Each of a toy quadcopter's four rotors needs a frame that holds its motor and its 1.44 mm rotor shaft 12.6 mm apart; 800,000 are needed a year. With the datum on the floor under the shaft and x outward, the motor (7 mm across, 20 long, 4.6 mm pinion down) stands at x = -12.6 with its face at z = 6.6, a 22.1 mm gear turns below z = 5 and its hub pushes up with 0.48 N at z = 7.1 on the lower of two bought bushes, 1.5 x 4 x 2 mm, and the hub of the 130 mm propeller starts at z = 24.5. The pod offers three forks with 1.15 mm slots, floors at z = 8 and radius 11.4 to 12.1, at 0 and ±141 degrees, the deck above is at z = 21.5 and open within 6.2 mm of the line from shaft to motor, a cap's screws of 1.4 mm enter at z = 24.4, radius 6.6 and ±141 degrees, and a worn motor must pull out by hand.

The gear mesh depends on one distance, so sleeve and bearing tower belong in one moulding. PA6 is tough enough to be pressed full of bushes and to spring round the motor.

The tower holds a bush at each end, in seats 0.08 mm tight. Over the 16.9 mm from end to end, the shaft's 0.06 mm of play lets a blade tip 65 mm out move by only 0.23 mm either way.

The sleeve covers half the motor and is 0.1 mm tight near the bottom, easing to the can's size at the mouth. A 1.2 mm slit down to the motor's seat lets it spring, so the motor comes out by hand. The seat has a 5.2 mm hole for the pinion.

Three 1 mm wings stand in the forks and reach the deck at z = 21.5, where they pass on the lift. Two posts with cored holes take the cap's screws, and webs tie them to the sleeve.

CAD program (FreeCAD, mm):

```python
"""Motor carrier."""

import math
import FreeCAD as App
import Part
from FreeCAD import Vector

WALL = 1
DRAFT, LEAST_DRAFT = 1, 0.6
LEAD_IN = 0.3
PILOT_D = 1.1
SHELL_SCREW = 5
DECK_Z = 22.5
LEDGE_Z = 8
MODULE, PINION_TEETH, GEAR_TEETH = 0.4, 9, 54
MOTOR_X = -MODULE * (PINION_TEETH + GEAR_TEETH) / 2
MOTOR_D, MOTOR_L, MOTOR_Z = 7, 20, 6.6
BUSH_D = 4
BUSH_H = 2
BUSH_Z = (7.1, 22)
BUSH_PROUD, BUSH_GRIP, SEAT_MOUTH = 0.1, 0.08, 0.2
TOWER_D, TOWER_BORE = 6.1, 3.2
TOWER_Z = (BUSH_Z[0] + BUSH_PROUD, BUSH_Z[1] + BUSH_H - BUSH_PROUD)
SLEEVE_D, SLEEVE_Z, SLEEVE_GRIP, PINION_HOLE = 8.8, MOTOR_Z + MOTOR_L / 2, 0.1, 5.2
SLEEVE_TAPER, SLIT_W, SLIT_ANGLE, WEB_Z = 5, 1.2, 135, 12
POST_R, POST_ANGLE, POST_D, POST_CORE = 6.6, 141, 3.3, 1.6
WING_T, TOE_R, TOE_H = 1, 12.05, 3
WINGS = [(0, 8), (POST_ANGLE, 11.2), (-POST_ANGLE, 11.2)]  # angle, radius
CAP_Z = 25.4


def sin(angle):
    return math.sin(math.radians(angle))


def cos(angle):
    return math.cos(math.radians(angle))


def tan(angle):
    return math.tan(math.radians(angle))


def polar(radius, angle):
    return radius * cos(angle), radius * sin(angle)


def placed(shape, x, y, angle=0):
    """A copy turned about the z axis, then moved to x, y."""
    return shape.rotated(Vector(0, 0, 0), Vector(0, 0, 1), angle).translated(Vector(x, y, 0))


def post(d, z0, z1, lean=DRAFT, mouth=0):
    """A round post or hole, d across at z0, that narrows toward z1; mouth is a lead-in at z0."""
    way = math.copysign(1, z1 - z0)
    height = abs(z1 - z0)
    axis = Vector(0, 0, way)
    base = Vector(0, 0, z0 + way * mouth)
    if lean:
        round_post = Part.makeCone(d / 2, d / 2 - height * tan(lean), height - mouth, base, axis)
    else:
        round_post = Part.makeCylinder(d / 2, height - mouth, base, axis)
    if mouth:
        round_post = round_post.fuse(Part.makeCone(d / 2 + mouth, d / 2, mouth, Vector(0, 0, z0), axis))
    return round_post


def pilot(z0, z1):
    """A cored hole for a thread-forming screw that enters at z0."""
    return post(PILOT_D, z0, z1, LEAST_DRAFT, LEAD_IN)


def block(x0, x1, y0, y1, z0, z1, lean=LEAST_DRAFT):
    """A rib, wall or pocket that has these sizes at z0 and narrows toward z1."""
    sections = []
    for z, inset in ((z0, 0), (z1, abs(z1 - z0) * tan(lean))):
        corners = [
            Vector(x0 + inset, y0 + inset, z),
            Vector(x1 - inset, y0 + inset, z),
            Vector(x1 - inset, y1 - inset, z),
            Vector(x0 + inset, y1 - inset, z),
        ]
        sections.append(Part.makePolygon(corners + corners[:1]))
    return Part.makeLoft(sections, True, True)


def sleeve_slit():
    """It runs down to the motor's seat, so that the sleeve springs round the can and lets it go by hand."""
    slit = block(0, SLEEVE_D / 2 + WALL / 2, -SLIT_W / 2, SLIT_W / 2, SLEEVE_Z, MOTOR_Z)
    return placed(slit, MOTOR_X, 0, SLIT_ANGLE)


middle = sum(TOWER_Z) / 2
solids = [post(TOWER_D, LEDGE_Z, z, LEAST_DRAFT) for z in TOWER_Z]
holes = []
for z in (MOTOR_Z - WALL, SLEEVE_Z):
    solids.append(placed(post(SLEEVE_D, LEDGE_Z, z, LEAST_DRAFT), MOTOR_X, 0))
for x, y in ((0, 0), polar(POST_R, POST_ANGLE), polar(POST_R, -POST_ANGLE)):  # webs tie the sleeve to the tower and to both posts
    web = block(0, math.hypot(x - MOTOR_X, y), -WING_T / 2, WING_T / 2, LEDGE_Z, WEB_Z)
    solids.append(placed(web, MOTOR_X, 0, math.degrees(math.atan2(y, x - MOTOR_X))))
for angle, radius in WINGS:  # three wings stand under the deck, with their toes in the cup's forks
    for r, z in ((radius, DECK_Z - WALL), (TOE_R, LEDGE_Z + TOE_H)):
        solids.append(placed(block(0, r, -WING_T / 2, WING_T / 2, LEDGE_Z, z), 0, 0, angle))
for x, y in (polar(POST_R, POST_ANGLE), polar(POST_R, -POST_ANGLE)):  # posts for the cap
    solids.append(placed(post(POST_D, LEDGE_Z, CAP_Z - WALL, LEAST_DRAFT), x, y))
    holes.append(placed(pilot(CAP_Z - WALL, CAP_Z - SHELL_SCREW - WALL), x, y))
    holes.append(placed(post(POST_CORE, LEDGE_Z, CAP_Z - SHELL_SCREW - 3 * WALL, LEAST_DRAFT), x, y))
for end, seat in zip(TOWER_Z, (BUSH_Z[0] + BUSH_H, BUSH_Z[1])):
    holes.append(post(BUSH_D - BUSH_GRIP, end, seat, 0, SEAT_MOUTH))
    holes.append(post(TOWER_BORE, seat, middle, LEAST_DRAFT))
for hole in (
    post(MOTOR_D - SLEEVE_GRIP, SLEEVE_Z, MOTOR_Z, 0, LEAD_IN),
    post(MOTOR_D - SLEEVE_GRIP, SLEEVE_Z - SLEEVE_TAPER, SLEEVE_Z, -LEAST_DRAFT),
    post(PINION_HOLE, MOTOR_Z, 0),
):
    holes.append(placed(hole, MOTOR_X, 0))
holes.append(sleeve_slit())

carrier = solids[0].multiFuse(solids[1:]).removeSplitter()
for hole in holes:
    carrier = carrier.cut(hole)

result = carrier.removeSplitter()
Part.show(result)
```
